A light levelling rod has to swing freely beside a printed link, on a pin that an M4 screw and lock nut hold in place. Along the pin, from the link's far face, the link's 4.4 mm plate comes first, then the rod's plate from 5.1 to 9.5 mm; a boss of 0.4 mm on one of the two lies in the gap. The rod's eye is reamed to 6 mm and the link's seat to 5.9 mm. Tightening the screw, to about 500 N, must not pinch the rod, and the rod must not come off. It pulls with less than 2 N. There are four such pivots in each arm, so 400 a year.

The screw's clamp load needs a path that bypasses the rod, so the pin is a hollow bush, clamped end to end. Its length is 10.4 mm: 9.6 mm of barrel through link and rod, and a 0.8 mm flange. The flange, 9 mm across, keeps the rod on and leaves it 0.4 mm of end play in all.

The barrel is 5.94 mm: 0.06 mm free in the rod's eye and 0.04 mm tight in the link's seat. The bore of 4.2 mm clears the screw. At the chamfered end about 8.5 mm² bears the clamp load, so 500 N gives 59 MPa. A printed bush would crush; 6061-T6 holds several times that.

I turn it from bar, with barrel, shoulder and bore in one holding so that they run true, and anodise it for wear. A 25 µm coat adds about 0.025 mm to the diameter, so I turn the barrel that much smaller: 5.94 mm is its size after anodising. A 0.3 mm chamfer starts it in the seat.

CAD program (build123d, mm):

```python
"""Pivot bush. Pushed through a levelling rod's eye and pressed into the link behind. The screw clamps its two ends, so the lock nut can't pinch the joint. z = 0 is the flange's outer face; the link's far face is at z = 10.4."""

from build123d import *

T = 4.4  # every flat link
FLANGE_T, END_PLAY = 0.6, 0.1  # the flange of the arm's other bushes, which sets the gap between links (this bush's is CAP_T), and the play drawn between rod and flange
GAP = FLANGE_T + END_PLAY
BUSH_D, BUSH_BORE, FLANGE_D, CAP_T = 5.94, 4.2, 9, 0.8  # a bush is the pin of every pivot
TURNED_EDGE = 0.3
PIVOT_L = CAP_T + END_PLAY + T + GAP + T
ON_FLOOR = (Align.CENTER, Align.CENTER, Align.MIN)

with BuildPart() as bush:
    Cylinder(FLANGE_D / 2, CAP_T, align=ON_FLOOR)
    Cylinder(BUSH_D / 2, PIVOT_L, align=ON_FLOOR)
    chamfer(bush.edges().group_by(Axis.Z)[-1], TURNED_EDGE)
    Hole(BUSH_BORE / 2)

result = bush.part
```
